Two of these go into every guitar, so 600 a year. Each props a wooden stick inside the body on the thin brass back, and passes on its share of the load from the cone above: up to 60 N.

Taking the back's inner face as datum, the stick's flat underside is 26.64 mm up as drawn. Above the stick lie 1.5 mm shims, which are sanded to set each guitar's neck angle, so the real gap differs from guitar to guitar. The stick is 20 mm wide and 21.3 mm thick. Over the post's centre it has a 3.4 mm hole, countersunk from above for a 3 mm screw 40 mm long. The back is 0.76 mm sheet, flat in this area, and must not be dented.

The post is brought in through an opening in the body's face and moved sideways under the stick. It must not rattle or creep out while the guitar is played. A repairer must be able to remove it without breaking a glue joint.

No glue is allowed, so the post holds by being slightly too long: 26.72 mm in a 26.64 mm gap. That 0.08 mm wedges it tight. Sanding the shims can change the gap by far more than 0.08 mm, so 26.72 mm is only the drawn length: each post is trimmed to 0.08 mm over the gap measured at its own place, once the neck's angle is set. A bevel at the top, 2 mm wide and 0.8 mm high, leads it under the stick as it is pushed sideways.

The back is the delicate neighbour. The shank is 14 mm across, but the foot spreads to 34 mm, which gives nearly six times the area on the sheet. The foot is 4 mm thick at its rim and tapers into the shank over the next 8 mm.

A 2.1 mm pilot, 20 mm deep, takes the screw that comes down through the stick. It stops the post from creeping out and lets a repairer free it.

From foot to bevel the post is round about one axis, so it is turned from maple dowel, drilled on the same axis and parted off 2 mm over the drawn length. The spare is sanded off the foot's flat face at fitting, which leaves the bevel whole.

The model, in FreeCAD:

```python
"""Sound post. Wedged dry between back and stick, and kept in place by one screw, so that the neck comes out again."""

import FreeCAD as App
import Part
from FreeCAD import Vector

BOARD_PILOT = 2.1
POST_PILOT = (BOARD_PILOT, 20)
THIN = 0.76
DEPTH = 79.4
STICK_BOTTOM = -52
POST_D = 14
POST_FOOT_D = 34
POST_FOOT_H = 4
POST_LEAD, POST_TIGHT = (2, 0.8), 0.08  # the bevel that leads it under the stick; its length over the gap
POST_H = DEPTH - THIN + STICK_BOTTOM + POST_TIGHT
POST_LINE = [(POST_FOOT_D / 2, 0), (POST_FOOT_D / 2, POST_FOOT_H), (POST_D / 2, 3 * POST_FOOT_H),
             (POST_D / 2, POST_H - POST_LEAD[1]), (POST_D / 2 - POST_LEAD[0], POST_H)]

profile = Part.makePolygon([Vector(x, 0, z) for x, z in [(0, 0), *POST_LINE, (0, POST_H), (0, 0)]])
post = Part.Face(profile).revolve(Vector(0, 0, 0), Vector(0, 0, 1), 360)

pilot_d, pilot_depth = POST_PILOT
post = post.cut(Part.makeCylinder(pilot_d / 2, pilot_depth, Vector(0, 0, POST_H - pilot_depth)))

result = post
Part.show(result)
```
